Inside a dry, sealed camera head, a worm tilts a camera and two lamps through a bronze wheel of 26 right-hand helical teeth, module 1 and 8 mm wide, whose axis passes 19 mm away; the wheel delivers 3.1 N m, 4.5 N m for a moment, and must stay put when the motor is off. Measured along the worm's axis from the height of the wheel's axis, a bearing of 4 mm bore lies from 19 to 24 mm below, and a 4 x 10 x 4 mm thrust bearing ends against the motor's nose 32 mm above. The motor's 4 mm shaft, with a flat, reaches down from there to 20 mm; the yearly need is 12.

Holding without a brake asks for a shallow thread. One start on a 12 mm pitch diameter gives a lead angle of 4.8°, which the friction of steel on bronze locks. That diameter also fits the 19 mm between axes beside a wheel of 13 mm pitch radius.

C45 is enough in a dry housing and cuts cleanly. The blank is turned and the helix cut on the same lathe. Both ends of the thread are bevelled at 45° down to a 9 mm neck, below the thread's root, so it runs out blunt and leaves no feather edge to cut the bronze.

At 4.5 N m the wheel pushes along the worm with 4.5 / 0.013 = 346 N. The top face of the 12 mm hub passes an upward push to the thrust bearing. The journal is turned to 3.98 mm and fixed in the foot bearing with retaining compound, which passes a downward one at 346 / (π × 4 × 4.7) = 5.9 MPa, of some 20 that it holds. The shoulder above stands 0.1 mm clear of the bearing's ring and catches the worm if the bond lets go.

The hub is reamed 9 mm deep for the motor's shaft, with an M3 set screw for its flat.

CAD program (CadQuery, mm):

```python
"""Worm."""

import math
import cadquery as cq

COLUMN_FLOOR = -19
TILT_MOTOR_SHAFT = 4
WORM_FOOT = (4, 13, 5)
WORM_THRUST = (4, 10, 4)
MODULE = 1
WORM_D = 12
TILT_PLATE_Z = 31
MOTOR_PLATE_T = 3

WORM_HALF, WORM_NECK_D, WORM_HUB_Z, WORM_SCREW_Z, WORM_TOP = 9, 9, 14, 24, TILT_PLATE_Z + MOTOR_PLATE_T - 2 - WORM_THRUST[2]
WORM_CREST_D = WORM_D + 2 * MODULE
WORM_FULL = WORM_HALF - (WORM_CREST_D - WORM_NECK_D) / 2  # both ends are bevelled at 45 degrees to below the root, so that the thread runs out blunt
foot_z, foot_r, collar_r, neck_r, crest_r, hub_r = COLUMN_FLOOR - WORM_FOOT[2], 3.98 / 2, 6.4 / 2, WORM_NECK_D / 2, WORM_CREST_D / 2, 12 / 2
edge = 0.3
WORM = [
    (0, foot_z),
    (foot_r - edge, foot_z),
    (foot_r, foot_z + edge),
    (foot_r, COLUMN_FLOOR + 0.1),
    (collar_r - edge, COLUMN_FLOOR + 0.1),
    (collar_r, COLUMN_FLOOR + 0.1 + edge),
    (collar_r, COLUMN_FLOOR + 1),
    (neck_r - edge, COLUMN_FLOOR + 1),
    (neck_r, COLUMN_FLOOR + 1 + edge),
    (neck_r, -WORM_HALF),
    (crest_r, -WORM_FULL),
    (crest_r, WORM_FULL),
    (neck_r, WORM_HALF),
    (neck_r, WORM_HUB_Z),
    (hub_r, WORM_HUB_Z),
    (hub_r, WORM_TOP - edge),
    (hub_r - edge, WORM_TOP),
    (0, WORM_TOP),
]
WORM_LEAD, WORM_ROOT = math.pi * MODULE, WORM_D / 2 - 1.25 * MODULE
WORM_TIP = WORM_LEAD / 2 - 2.5 * MODULE * math.tan(math.radians(20))  # the groove's width at its root

start, rise = -4 * WORM_LEAD, 2.5 * MODULE
flare = WORM_TIP / 2 + rise * math.tan(math.radians(20))
path = cq.Wire.makeHelix(WORM_LEAD, WORM_LEAD, WORM_ROOT, center=cq.Vector(0, 0, start))
groove = [
    (WORM_ROOT, start - WORM_TIP / 2),
    (WORM_ROOT + rise, start - flare),
    (WORM_ROOT + rise, start + flare),
    (WORM_ROOT, start + WORM_TIP / 2),
]
turn = cq.Workplane("XZ").polyline(groove).close().sweep(path, isFrenet=True).val()

worm = cq.Workplane("YZ").polyline(WORM).close().revolve(360, (0, 0, 0), (0, 1, 0))
for k in range(1, 7):
    worm = worm.cut(turn.moved(cq.Location((0, 0, k * WORM_LEAD))))

# reamed blind bore for the motor shaft, with its pilot drill below
ream_r, drill_r = TILT_MOTOR_SHAFT / 2, (TILT_MOTOR_SHAFT - 0.25) / 2
ream_z = WORM_TOP - 9
drill_z = ream_z - 0.6
shaft_bore = (
    cq.Workplane("XZ")
    .polyline([
        (0, WORM_TOP),
        (ream_r, WORM_TOP),
        (ream_r, ream_z),
        (drill_r, ream_z),
        (drill_r, drill_z),
        (0, drill_z - 0.6 * drill_r),
    ])
    .close()
    .revolve(360, (0, 0, 0), (0, 1, 0))
)
# M3 set screw
screw_hole = cq.Workplane("YZ", origin=(hub_r, 0, WORM_SCREW_Z)).circle(3 / 2).extrude(-5)

result = worm.cut(shaft_bore).cut(screw_hole)
```
